This is the hollow motor shaft of a robot joint, turning at about 2,000 rpm with 4.6 N m, and 6 N m at peak. Positions run from its gear end. A strain wave gear's cam, 22 mm bore, is pressed on at 0 to 15 mm. Bearings 25 × 37 × 7 mm sit at 39.5 and 97.5 mm. A magnet ring with a 28 mm bore is bonded on from 56 to 88 mm. From 107.3 mm comes a brake clutch: its rings have a 23 mm bore with flats 21.25 mm apart, carry 4 N m, and are held by a circlip at 117.3 mm. An encoder ring with a 23 mm bore follows, from 118.5 mm. A still or slowly turning 12 mm wire tube runs through the middle, in a 12 × 18 × 3 mm lip seal at the gear end and a 12 × 18 × 4 mm bearing at the other. Sixty a year.

Everything on this shaft is fitted from one end or the other, so its diameters fall away from the middle. A 31 mm collar stops the magnet ring. From there the steps go down to 25 mm and 22 mm toward the gear, and to 25 mm and 23 mm toward the clutch. No part has to be forced over another's seat.

It is turned from C45, with the running seats ground. The bearing seats are 25.01 mm. The nose is 22.05 mm, a firm press in the cam. The magnet seat is 27.96 mm and leaves a film for adhesive.

The bore is 14 mm, so the wire tube has 1 mm all round. Each end is opened to 17.99 mm for the seal and the small bearing.

Two milled flats, 21 mm apart, drive the clutch rings and need no key. They leave 1.5 mm of wall over the small bearing, enough for 4 N m. The shaft ends at 120.5 mm.

CAD program (CadQuery, mm):

```python
"""Large rotor shaft. Its gear end lies at z = -76.5, and z points toward the clutch."""

import cadquery as cq

FIT = 0.04
PLATE_SPIGOT = 2
SHAFT_BORE = 14
TUBE_BEARING, SHAFT_SEAL = (12, 18, 4), (12, 18, 3)  # bearing 6701
ROTOR_BEARING, ROTOR_BORE, GENERATOR_BORE, STAR_BORE = (25, 37, 7), 28, 22, 23  # sealed bearing 6805
GENERATOR_GRIP = 0.05
STAR_T = 2.5
CLUTCH_FLATS, CLUTCH_RING_T, FRICTION_T, CLUTCH_SPRING_H, CLUTCH_CIRCLIP = 21, 1.2, 1, 2.6, (22, 30, 1.2)  # ring DIN 471
CLUTCH_SHIM = 0.5
READER_GAP = 1.5
BOARD_STAND = 16

drop = 86  # from the branch's axis to the output seam
stack = (8, 17, 22, 3, 4)  # output plate, circular spline, bearing rings, hat, bearing plate
stator = (104, 67, 32, 8)  # outside, air gap, iron, end turns
washer = 2  # fitted height of the wave washer, which holds the rotor on its front bearing against the wave generator's thrust

# Heights along a joint's axis, from the output seam to the board.
z_seam = -drop
z_spline = z_seam + stack[0]
z_rings = z_spline + stack[1]
z_flange = z_seam + sum(stack)
z_generator = (z_spline + 1.5, z_rings - 0.5)
z_front = z_flange + PLATE_SPIGOT - ROTOR_BEARING[2]
z_iron = z_flange + PLATE_SPIGOT + 1.5 + stator[3]
z_iron_end = z_iron + stator[2]
z_rear = z_iron_end + stator[3] + 1.5
z_washer = z_rear + ROTOR_BEARING[2]
z_washer_end = z_washer + washer
z_lid = z_washer_end + 1.5
z_star = z_lid + 1.5
z_clutch = z_star - FRICTION_T - CLUTCH_RING_T
z_spring = z_star + STAR_T + FRICTION_T + CLUTCH_RING_T
z_shim = z_spring + CLUTCH_SPRING_H
z_circlip = z_shim + CLUTCH_SHIM
z_reader = z_lid + BOARD_STAND
z_magnets = z_reader - READER_GAP
z_tail = z_magnets - 2

BOTH = (-1, 1)


def turn(profile):
    """Revolves corners (diameter, z) about z."""
    return cq.Workplane("XZ").polyline([(d / 2, z) for d, z in profile]).close().revolve(360, (0, 0), (0, 1))


def groove(d, root, z, width=1.3):
    """The corners of a groove above the height z, from the top down."""
    return [(d, z + width), (root, z + width), (root, z), (d, z)]


def rotor_shaft():
    """The wire tube passes a lip seal in its nose and a bearing in its tail."""
    nose, journal = GENERATOR_BORE + GENERATOR_GRIP, ROTOR_BEARING[0] + 0.01
    rotor, tail = ROTOR_BORE - FIT, STAR_BORE - 0.05
    seat = TUBE_BEARING[1] - 0.01
    start, shoulder = z_generator[0], z_front + ROTOR_BEARING[2]
    return [
        (SHAFT_BORE, start + SHAFT_SEAL[2]),
        (seat, start + SHAFT_SEAL[2]),
        (seat, start + 0.4),
        (seat + 0.8, start),
        (nose - 1, start),
        (nose, start + 0.5),
        (nose, z_generator[1]),
        (journal - 0.6, z_generator[1]),
        (journal - 0.6, z_front - 1),
        (journal, z_front),
        (journal, shoulder),
        (ROTOR_BORE, shoulder),
        (ROTOR_BORE, z_iron - 3),
        (ROTOR_BORE + 3, z_iron - 3),
        (ROTOR_BORE + 3, z_iron),
        (rotor, z_iron),
        (rotor, z_rear),
        (journal, z_rear),
        (journal, z_washer),
        (journal - 0.4, z_washer + 1),
        (journal - 0.4, z_clutch),
        (tail, z_clutch),
        *reversed(groove(tail, CLUTCH_CIRCLIP[0], z_circlip - 0.1)),
        (tail, z_tail - 0.4),
        (tail - 0.8, z_tail),
        (seat + 0.8, z_tail),
        (seat, z_tail - 0.4),
        (seat, z_tail - TUBE_BEARING[2]),
        (SHAFT_BORE, z_tail - TUBE_BEARING[2]),
    ]


part = turn(rotor_shaft())
for k in BOTH:
    part = part.cut(
        cq.Workplane("XY")
        .box(STAR_BORE, STAR_BORE - CLUTCH_FLATS / 2, z_tail - z_clutch, centered=(True, True, False))
        .translate((0, k * (STAR_BORE + CLUTCH_FLATS / 2) / 2, z_clutch))
    )

result = part
```
